This piece does two jobs at the tail of a pneumatic cylinder's rod. It is the nut that clamps the piston, and it is the plug that enters a lip seal to cushion the return stroke.

Take the clamped piston face as zero and measure rearward:
- The rod's M12 x 1.25 tail reaches 15 mm and passes a 13 mm hole in the piston.
- The piston surrounds the nut to 6.4 mm with a 20.2 mm socket.
- With the rod fully back, the lip of the 20 mm cushion seal lies at 8.8 mm. The pocket behind it is 23 mm wide and ends at 25.5 mm.

Cushioning must begin at least 10 mm before the end. Tightening is 30 N m, from the rear, with thread locker. Pull through the thread reaches 2.8 kN. Make 4,000 a year.

The socket and the seal both call for a round outside, so the nut has no outer hexagon. A 10 mm hexagon socket, broached 4 mm deep in the rear end, takes the 30 N m.

The outside is 20 mm, to suit the seal. Full diameter runs to 20 mm from the clamped face, 11.2 mm beyond the lip's end position, so the cushion is closed for more than the 10 mm asked. A 3 mm taper down to 18 mm then opens the lip gently. At 23 mm long, the spigot stays 2.5 mm off the pocket's floor.

The thread is 17 mm deep, so the rod's tail can't bottom before the piston is clamped. The preload of about 12.5 kN rests on 151 mm², which is 83 MPa.

Free-cutting steel 11SMnPb30 turns, taps and broaches cleanly from bar.

CAD program (FreeCAD, mm):

```python
"""Cushion spigot. Also the nut that clamps the piston on the rod.

The clamped piston face is at z = 32 here, and rearward is -z.
"""

from math import cos, radians, sin, tan

import FreeCAD as App
import Part
from FreeCAD import Vector

ROD_D = 20
LEAD_IN = 0.5
DRILL_POINT = 140
NUT_FACE_Z = 32
TAIL_THREAD = 12
TAIL_Z = 17
CUSHION_Z, CUSHION_TAPER_L, CUSHION_NOSE_D = 9, 3, 18
CUSHION_KEY, CUSHION_KEY_L, CUSHION_THREAD_END, CUSHION_DRILL = 10, 4, TAIL_Z - 2, 10.8


def slope(angle):
    return tan(radians(angle))


def half_section(*corners):
    """The half section of a round piece, from (diameter, z) corners."""
    points = [Vector(d / 2, 0, z) for d, z in corners]
    return Part.Face(Part.makePolygon(points + points[:1]))


def drill_tip(d, angle=DRILL_POINT):
    return d / 2 / slope(angle / 2)


spigot = half_section(
    (0, CUSHION_Z), (CUSHION_NOSE_D, CUSHION_Z), (ROD_D, CUSHION_Z + CUSHION_TAPER_L), (ROD_D, NUT_FACE_Z - LEAD_IN),
    (ROD_D - 2 * LEAD_IN, NUT_FACE_Z), (TAIL_THREAD, NUT_FACE_Z), (TAIL_THREAD, CUSHION_THREAD_END),
    (CUSHION_DRILL, CUSHION_THREAD_END), (CUSHION_DRILL, CUSHION_Z + CUSHION_KEY_L),
    (0, CUSHION_Z + CUSHION_KEY_L - drill_tip(CUSHION_DRILL))).revolve(Vector(0, 0, 0), Vector(0, 0, 1), 360)

key_r = CUSHION_KEY / 2 / cos(radians(30))
key_points = [Vector(key_r * cos(radians(60 * i)), key_r * sin(radians(60 * i)), CUSHION_Z) for i in range(6)]
key = Part.Face(Part.makePolygon(key_points + key_points[:1])).extrude(Vector(0, 0, CUSHION_KEY_L))
spigot = spigot.cut(key)

result = spigot
Part.show(result)
```
